A plug-in relay switches 10 A at 250 V AC between pairs of fixed contacts, and with eight in each relay we need 4,000,000 a year. Each sits in a 1.2 mm hole in a brass terminal 0.5 mm thick and 2.6 mm wide; the facing surfaces of the two terminals in a pair are 3.6 mm apart, and behind a terminal 1.15 mm is free. Between them moves a contact 1.45 mm thick and 2.4 mm across, with crowned faces, which may tilt by up to 4 degrees, presses with only about 0.11 N on the normally closed side and must leave an open gap of 0.45 mm.

The height of the head follows from the gap: (3.6 - 1.45 - 0.45) / 2 = 0.85 mm on each terminal.

I head the contact from fine silver wire, because 0.11 N is a light force and silver keeps the joint's resistance low. Its wear and any welding at 10 A are to be tested.

The head is 2.4 mm across, like the face it meets, and fits on the 2.6 mm terminal. Its crown rises 0.2 mm, a radius of 3.7 mm. A tilt of 4 degrees then shifts the touching point by at most 3.7 x sin 4° = 0.26 mm, still near the middle.

The 1.2 mm shank has 1.13 mm², so it carries 8.8 A/mm² at 10 A. Its end is riveted into a plain head, 1.9 mm across and 0.4 mm high, which leaves 0.75 mm free behind it. That side never switches, so it needs no crown.

CAD program (build123d, mm):

```python
"""Fixed contact."""

from build123d import *

BLADE_T = 0.5
CONTACT_D = 2.4
CONTACT_CROWN = 0.2
RIVET_D = 1.2
FIXED_H = 0.85
RIVET_HEAD_D = 1.9
RIVET_HEAD_H = 0.4
height = FIXED_H
grip = BLADE_T
tail_d = RIVET_HEAD_D
tail_h = RIVET_HEAD_H
crowned_tail = False

head_r, shank_r, end = CONTACT_D / 2, RIVET_D / 2, -grip - tail_h
with BuildPart() as contact:
    with BuildSketch(Plane.XZ):
        with BuildLine():
            rim = Polyline((head_r, height - CONTACT_CROWN), (head_r, 0), (shank_r, 0), (shank_r, -grip),
                           (tail_d / 2, -grip), (tail_d / 2, end + CONTACT_CROWN * crowned_tail))
            TangentArc((0, height), rim @ 0, tangent=(1, 0))
            if crowned_tail:
                TangentArc((0, end), rim @ 1, tangent=(1, 0))
            else:
                Line((0, end), rim @ 1)
            Line((0, end), (0, height))
        make_face()
    revolve(axis=Axis.Z)

result = contact.part
```
